We need a small closing piece that goes under a 4 x 4 mm carbon tube and joins a post that stands astride it, on a toy aircraft.

Measure from the tube's centreline. The post's foot ends level with it, in two flat-ended bosses of 4.2 mm diameter, 4.3 mm to either side. Each has a pilot hole 5.5 mm deep for a 1.7 x 8 mm thread-forming screw, driven from below.

The post pulls upward with the spring of the foam that it holds, and with up to 5 N when the aircraft is lifted by its guard. Overtightened screws must not crush the tube or bend the piece. It is outdoors on grass at times.

There are six on each aircraft, so 300,000 a year.

An overtightened screw is the likeliest thing to break this piece, so it closes solid on the post. Its top face meets the bosses at the tube's centreline, and a 4.1 mm groove leaves the tube 0.1 mm of play. The screws then press plastic on plastic, and the foam's own spring draws the cap up against the tube.

It is an ABS moulding with round ends, 13.2 x 4.6 mm and 4.2 mm high. The floor under the tube is 2.2 mm thick. With 5 N in the middle of the 8.6 mm between screws, it sees about 11 N mm, or 3 MPa.

The 1.9 mm clearance holes let 3.8 mm of each screw into the post, short of the pilot's end. The groove's mouth is chamfered so that it finds the tube. The flat back makes a simple parting face, and one core forms groove and holes.

CAD program (CadQuery, mm):

```python
"""Post cap. Its screws close it solid on the post, so they don't bend it; the foam draws it up against the boom, which is the carbon tube.

The boom runs along x, with its centreline at z = 39.5, since z counts from the ground under the aircraft."""

import cadquery as cq

DRAFT = 0.7
BOOM = 4
BOOM_Z = 39.5
BOOM_LOW = BOOM_Z - BOOM / 2
BOOM_PLAY = 0.1
CLEAR = 1.9
LEAD_IN = 0.3
POST_L = 4.6
POST_SCREW_Y = 4.3
CAP_FLOOR, CAP_CORNER = 2.2, 0.25


def level(z):
    return cq.Workplane("XY", origin=(0, 0, z))


low, top = BOOM_LOW - CAP_FLOOR, BOOM_Z
boom = (
    level(BOOM_Z + BOOM_PLAY / 2)
    .box(2 * POST_L, BOOM + BOOM_PLAY, BOOM + BOOM_PLAY)
    .edges("|X")
    .fillet(CAP_CORNER)
)
cap_ = (
    level(low)
    .slot2D(2 * POST_SCREW_Y + POST_L, POST_L, 90)
    .extrude(top - low, taper=2 * DRAFT)
    .cut(boom)
    .faces(">Z")
    .edges("|X")
    .chamfer(LEAD_IN)
    .copyWorkplane(level(top))
    .pushPoints([(0, -POST_SCREW_Y), (0, POST_SCREW_Y)])
    .hole(CLEAR)
)

result = cap_
```
